- End stop for the servo horn of a robot's gripper. The shut horn rests here, also with the power off.
- Stands between two 4 mm acrylic plates 20 mm apart and helps to tie them together. Both have a 6.3 mm hole for it. An M3 x 35 screw with a locknut goes through post and plates, with a 9 mm washer on each outer face.
- Heights are from the first plate's inner face. The horn lies at 6.5 to 10.5 mm, and its flank must come to rest 5 mm from the holes' centre.
- A link moves beside the holes' centre, from 10.5 mm up. Its edge comes within 3.9 mm of that centre when the hand is shut.
- The horn pushes with up to 120 N if the servo stalls, 18.4 mm from its axis.
- Four a year.

Two heights shape this post: the horn must hit it, and the link just above must miss it. So it is a 5.97 mm shank with a 10 mm boss at the foot. The boss is 10 mm high. It meets 3.5 of the horn's 4 mm and stays 0.5 mm under the link.

The shank runs through both plates and is 28 mm long, flush with their outer faces. Acrylic sheet can be some tenths of a millimetre off its 4 mm, so the shank is turned to suit the plates in hand: 20 mm plus both thicknesses, of which the first plate's own thickness stands out below the boss. A through-bolt in its 3.2 mm bore then clamps on metal and does not crush the acrylic.

At the step above the boss, 120 N bends the shank to about 32 N/mm², so 6061 aluminium is enough. It is turned from bar, boss and shank together. The shank can shift 0.17 mm in its holes, which moves the horn's rest by only half a degree.

The model, in OpenSCAD:

```openscad
// Stop post. The horn rests on its boss, so that the hand stays shut without power. The servo's end point is set just there.

$fn = 96;

THIN = 4;
FLANGED_BUSH_BORE = 6;  // shaft diameter
HAND_GAP = 20;
POST_D = FLANGED_BUSH_BORE - 0.03;
SLEEVE_BORE = 3.2;
POST_CHAMFER = 0.3;
STOP_BOSS_D = 10;
STOP_BOSS_H = 10;
eps = 0.01;

module chamfered_cylinder(d, h, c) {
    r = d / 2;
    rotate_extrude()
        polygon([[0, 0], [r - c, 0], [r, c], [r, h - c], [r - c, h], [0, h]]);
}

module post() {
    post_h = HAND_GAP + 2 * THIN;
    difference() {
        union() {
            translate([0, 0, -THIN])
                chamfered_cylinder(POST_D, post_h, POST_CHAMFER);
            cylinder(d = STOP_BOSS_D, h = STOP_BOSS_H);
        }
        translate([0, 0, -THIN - eps])
            cylinder(d = SLEEVE_BORE, h = post_h + 2 * eps);
    }
}

post();
```
